One of these walls closes each side of a flat, evacuated gate valve body, and guides the gate as it rises and falls. With heights from the bore's centre and depths from the wall's inner face, it reaches from −146 to +435 mm; two 4 mm stainless broad walls, 48 mm apart over their outer faces, butt against the inner face over that height, a bottom strip meets it at the lower end, a flange sits on its top, and the gate's 16 mm guide bearings lie 0.5 to 5.5 mm deep on axles whose tips reach 7.5 mm, with centres that travel between −70 and +354 mm after being lowered in from above. One atmosphere presses from outside against 1.3e-9 mbar, the body is baked at up to 150 °C, nothing inside may be greased, and 600 are needed a year.

The long joints must be leak-tight and survive baking, so the wall is 304, welded to its neighbours. It is milled from flat bar to 581 × 48 × 12 mm.

The guide track is 8 mm deep, which leaves 0.5 mm beyond the axle tips and 4 mm of steel behind. Taken as a 4 mm strip across the 40 mm room, that steel sees 6 × (0.1 × 40²/8)/4² = 7.5 MPa. The track is 16.3 mm wide, so a bearing rolls on one flank without rubbing on the other. Its round lower end lies 10 mm below the lowest bearing. At the top it widens to 24 mm over 25 mm, to lead the bearings in when the gate is lowered.

Both long inner edges have a 3 mm bevel. Against a 4 mm wall this leaves a 1 mm root, so a weld from outside can go right through and leave no crevice on the vacuum side. The outer edges are rounded to 8 mm.

CAD program (FreeCAD, mm):

```python
"""Edge wall. Lies along x with its inner face, which has the guide track, at z = 0."""

import FreeCAD as App
import Part
from FreeCAD import Vector

BODY_T = 48
BODY_R = 8
BODY_BELOW = 146
BODY_ABOVE = 435
EDGE_T = 12
BEVEL = 3
TRACK_W = 16.3
TRACK_DEPTH = 8
TRACK_END = -80
FLARE_W, FLARE_L = 24, 25  # leads the guide bearings into the track


def track():
    half = [(TRACK_END, TRACK_W / 2), (BODY_ABOVE - FLARE_L, TRACK_W / 2), (BODY_ABOVE, FLARE_W / 2), (BODY_ABOVE + TRACK_W / 2, FLARE_W / 2)]
    points = [Vector(x, -y, 0) for x, y in half] + [Vector(x, y, 0) for x, y in reversed(half)]
    sides = Part.makePolygon(points)
    end = Part.Arc(points[-1], Vector(TRACK_END - TRACK_W / 2, 0, 0), points[0]).toShape()
    return Part.Face(Part.Wire(sides.Edges + [end]))


def long_edges(shape, z):
    return [e for e in shape.Edges if e.BoundBox.XLength > BODY_T and abs(e.CenterOfMass.z - z) < 0.01]


body = Part.makeBox(BODY_ABOVE + BODY_BELOW, BODY_T, EDGE_T, Vector(-BODY_BELOW, -BODY_T / 2, -EDGE_T))
body = body.makeFillet(BODY_R, long_edges(body, -EDGE_T))
body = body.makeChamfer(BEVEL, long_edges(body, 0))
result = body.cut(track().extrude(Vector(0, 0, -TRACK_DEPTH)))

Part.show(result)
```
